- One of three that stand round a suction motor in a floor scrubber, between the tank above and a steel clamp ring below.
- The motor's body is 62 mm high. Its gasket of solid EPDM rubber, 50 mm inside and 116 mm outside, is 6 mm thick when free and should be squeezed to 5 mm.
- An M6 × 80 screw passes up through the 3 mm ring, then the spacer, into a plastic plug in the tank, which is moulded round a blind stainless M6 insert. The screw is tightened to about 1 kN.
- One of the three also passes a 12.6 mm hole in a lug of the motor, which stops it turning.
- Splashes and damp air. 600 a year.

Without a hard stop, the squeeze on the gasket would depend on how far somebody turns the screws. The spacer's length settles it: 62 + 5 = 67 mm. With the 3 mm ring, 10 mm of the screw is left for the plug.

With the solid gasket, though, the ring doesn't reach the spacers. The gasket has 8600 mm² of face, and solid rubber of 60 Shore A needs about 0.6 MPa to give by a sixth, even if it slides freely: 5 kN, where three screws bring 3 kN. So the gasket's designer is asked for soft closed-cell EPDM of the same size, 50 mm inside, 116 mm outside and 6 mm thick. It gives that far under 0.1 MPa, or 0.9 kN in all, and at least 2.1 kN of the screws' pull is left to hold the ring against the spacers. Their length stays 67 mm.

The lug's hole allows a 12 mm tube. A 2 mm wall leaves an 8 mm bore, loose on the M6 screw, and 63 mm² of end face. At 1 kN that presses on the plastic plug with up to 16 MPa. HDPE creeps under that, so the screws are not to be tightened harder, and their grip over the years must be tested.

Stock 6063-T6 tube doesn't rust in damp air. Two square saw cuts make the part, and all three are alike, so none can go in the wrong place.

The model, in CadQuery:

```python
"""Fan spacer."""

import cadquery as cq

FAN_GASKET = 5  # squeezed from 6; it must be soft closed-cell rubber, or the ring won't reach the spacers
FAN_H = 62

FAN_SPACER = (12, 2)  # tube: diameter, wall

d, wall = FAN_SPACER

result = cq.Workplane("XY").circle(d / 2).circle(d / 2 - wall).extrude(FAN_GASKET + FAN_H)
```
